Along each straight side of a suction robot's floor, 336 mm long, a rubber skirt must be clamped and its thin web kept from being sucked inward. The skirt's 3.5 mm flange lies under the floor and is squeezed to 3 mm by spacers of 6 mm diameter round eight M3 screws, 42 mm apart; 8 mm outward of the screw line its underside turns down at 38° and runs 16 mm out to a wear lip, which is screwed on every 24 mm. Suction of 3.2 kPa on web and lip, 39 mm wide, pulls with 42 N, yet the lip must stay free to rise over 6 mm steps; it all works in wet, dusty air, and 120 are wanted yearly.

One sheet part can do both jobs if it clamps from below and only supports the web, without gripping it. I take 5052 sheet, 1 mm thick, since it bends well and stands rain; it is laser-cut, bent once, and brushed so that its edges don't cut the rubber.

The flat part is 12 mm wide up to the bend and 335 mm long, with eight 3.4 mm holes. Its outer edge is bent down by 38° and lies under the web for 18 mm. Nothing ties the web to it, so the lip can lift.

The outer 12 mm are cut into 14 fingers, 9 mm wide at a pitch of 24 mm, one at each lip screw. Each carries 3 N: 3 × 12 / 1.5 mm³ = 24 MPa, far below yield. The first 6 mm after the bend stay whole and tie the fingers together.

CAD program (FreeCAD, mm):

```python
"""Side strip: the flat part's underside lies on z = 0, y points outward, and the screw line is at y = 62."""

import math
import FreeCAD as App
import Part
from FreeCAD import Vector

CLEAR = {2.5: 2.9, 3: 3.4, 4: 4.5, 5: 5.5, 6: 6.6}
CORE_X = 168
FLOOR_Z = 24
SKIRT_IN, SKIRT_KNEE, SKIRT_FOOT, SKIRT_R = 55, 68, 86, 107
SKIRT_FLANGE = 3
SKIRT_SQUEEZE = 0.5
LIP_GAP = 2
LIP_T = 6
LIP_TOP = LIP_GAP + LIP_T
STRIP_R, STRIP_W, STRIP_T, STRIP_BEND = 62, 10, 1, 1.5  # clamp strips
STRIP_SIDE_X = [42 * (k - 3.5) for k in range(8)]
FINGER_ROOT, FINGER_L, FINGER_W, FINGER_PITCH = 6, 18, 9, 24  # the strips' combs carry the web against suction and leave it free to lift


def polar(r, angle):
    return r * math.cos(math.radians(angle)), r * math.sin(math.radians(angle))


def bores(d, depth, mouths):
    """Cylinders that run down from each mouth."""
    return [Part.makeCylinder(d / 2, depth, at, Vector(0, 0, -1)) for at in mouths]


FLANGE_LOW = FLOOR_Z - SKIRT_FLANGE - SKIRT_SQUEEZE
SKIRT_LOWER = [(SKIRT_IN, FLANGE_LOW), (SKIRT_KNEE + 2, FLANGE_LOW), (SKIRT_FOOT, LIP_TOP), (SKIRT_R, LIP_TOP)]
STRIP_SPLIT = 0.5
STRIP_SLOPE = math.degrees(math.atan((FLANGE_LOW - LIP_TOP) / (SKIRT_FOOT - SKIRT_LOWER[1][0])))
STRIP_KNEE = SKIRT_LOWER[1][0] - SKIRT_SQUEEZE / math.tan(math.radians(STRIP_SLOPE))
SIDE_STRIP_HOLES = [(x, STRIP_R) for x in STRIP_SIDE_X]


def comb_half(core):
    """Half the length of a comb along a straight side of the skirt."""
    return ((2 * core - FINGER_W) // FINGER_PITCH * FINGER_PITCH + FINGER_W) / 2


def comb_gaps(core, root, place):
    """The gaps between the fingers, which begin at y = root."""
    width = FINGER_PITCH - FINGER_W
    gap = Part.makeBox(width, FINGER_L, 3 * STRIP_T, Vector(-width / 2, root, -2 * STRIP_T))
    gap = gap.makeFillet(4, [e for e in gap.Edges if e.BoundBox.ZLength > STRIP_T])
    count = round((2 * comb_half(core) - FINGER_W) / FINGER_PITCH)
    gaps = [gap.translated(Vector((i - (count - 1) / 2) * FINGER_PITCH, 0, 0)) for i in range(count)]
    return [g.transformed(place.toMatrix()) for g in gaps]


def comb(core):
    """The flange that is bent down under the skirt's web; x runs along the skirt, and y outward."""
    knee = Vector(0, STRIP_KNEE, STRIP_T)
    down = Vector(0, *polar(1, -STRIP_SLOPE))
    across = Vector(0, *polar(STRIP_T, -90 - STRIP_SLOPE))
    section = [
        Vector(0, STRIP_R, 0),
        Vector(0, STRIP_KNEE - STRIP_T * math.tan(math.radians(STRIP_SLOPE / 2)), 0),
        knee + down * FINGER_L + across,
        knee + down * FINGER_L,
        knee,
        Vector(0, STRIP_R, STRIP_T),
    ]
    half = comb_half(core)
    face = Part.Face(Part.makePolygon(section + section[:1]))
    flange = face.translated(Vector(-half, 0, 0)).extrude(Vector(2 * half, 0, 0))
    for corner, radius in [(section[1], STRIP_BEND), (section[4], STRIP_BEND + STRIP_T)]:
        bend = [e for e in flange.Edges if (e.CenterOfMass - corner).Length < 0.01]
        flange = flange.makeFillet(radius, bend)
    place = App.Placement(knee, App.Rotation(Vector(1, 0, 0), -STRIP_SLOPE))
    return flange.cut(comb_gaps(core, FINGER_ROOT, place))


def side_strip_plate():
    length = 2 * (CORE_X - STRIP_SPLIT)
    return Part.makeBox(length, STRIP_W, STRIP_T, Vector(-length / 2, STRIP_R - STRIP_W / 2, 0))


strip = side_strip_plate().fuse(comb(CORE_X)).removeSplitter()
strip = strip.cut(bores(CLEAR[3], STRIP_T, [Vector(x, y, STRIP_T) for x, y in SIDE_STRIP_HOLES]))

result = strip.removeSplitter()
Part.show(result)
```
